A long shaft along the bed of a gear hobbing machine ends in a greased bush, carried by a bracket in the open. Coolant and chips fall on it all day. This part closes the bracket's outer end. Distances run outward from the bracket's end face.
- Bracket: a round boss of 71 mm diameter with a 36 mm bore. The bush ends at -24, and the bore is free from there on. The bracket's stem meets the boss from below, and is about 28 mm wide at the end face.
- Shaft: 28 mm diameter, turning, ends at 6. It must not touch the cap.
- The cap carries no load, but has to stay on without screws, as the boss has no holes for them.
- A fitter must be able to lever it off to look at the shaft's end.
- 60 machines a year, one cap on each.

With no screws allowed, the cap holds itself by a press fit. Its spigot is 36.04 mm in the 36 mm bore and 12 mm long, which stops 12 mm short of the bush and leaves a space for grease. A taper at the tip starts it straight.

It is turned from continuous-cast iron bar, since every surface is round.

The shaft's end stands 6 mm out of the bracket, so the cap is hollow: 31 mm wide, and 8 mm deep beyond the bracket's face. That leaves 1.5 mm round the shaft and 2 mm in front of it. The closed end is 6 mm thick.

The head is 80 mm across, over a 71 mm boss. Its edge stands out by more than 4 mm all round, except at the stem, and sheds most of the coolant past the joint. A head that lies flat on the boss can't be levered off: a lever behind the edge has nothing to push against, and a puller's screw would only press on the cap itself. So the back of the head is turned away 3 mm deep from 60 mm diameter outward. A lever goes in at either side and bears on the outer 5.5 mm of the boss's end face. Coolant that runs into this gap drains round the 60 mm shoulder, and the press fit keeps it out of the bore. The outer edge is rounded to 6 mm.

CAD program (OpenSCAD, mm):

```openscad
// Bracket cap.

$fn = 192;

TIGHT = 0.04;
BUSH_D = 36;
BRACKET_CAP_L = 14;

CAP_R = 40;
SHOULDER_D = 60;  // what bears on the boss
LEVER_GAP = 3;    // behind the edge, for levering the cap off
SPIGOT_L = 12;
BORE_R = 15.5;
BORE_TOP = 8;
LEAD = 2;
ROUND = 6;

// The quarter arc from angle 0 to 90 about a centre.
function corner(centre, r, steps = 48) =
    [for (i = [0:steps]) centre + r * [cos(90 * i / steps), sin(90 * i / steps)]];

module bracket_cap() {
    rotate_extrude()
        polygon(concat(
            [
                [BORE_R, -SPIGOT_L],
                [BUSH_D / 2 - 1, -SPIGOT_L],
                [(BUSH_D + TIGHT) / 2, LEAD - SPIGOT_L],
                [(BUSH_D + TIGHT) / 2, 0],
                [SHOULDER_D / 2, 0],
                [SHOULDER_D / 2, LEVER_GAP],
                [CAP_R, LEVER_GAP]
            ],
            corner([CAP_R - ROUND, BRACKET_CAP_L - ROUND], ROUND),
            [
                [0, BRACKET_CAP_L],
                [0, BORE_TOP],
                [BORE_R, BORE_TOP]
            ]
        ));
}

bracket_cap();
```
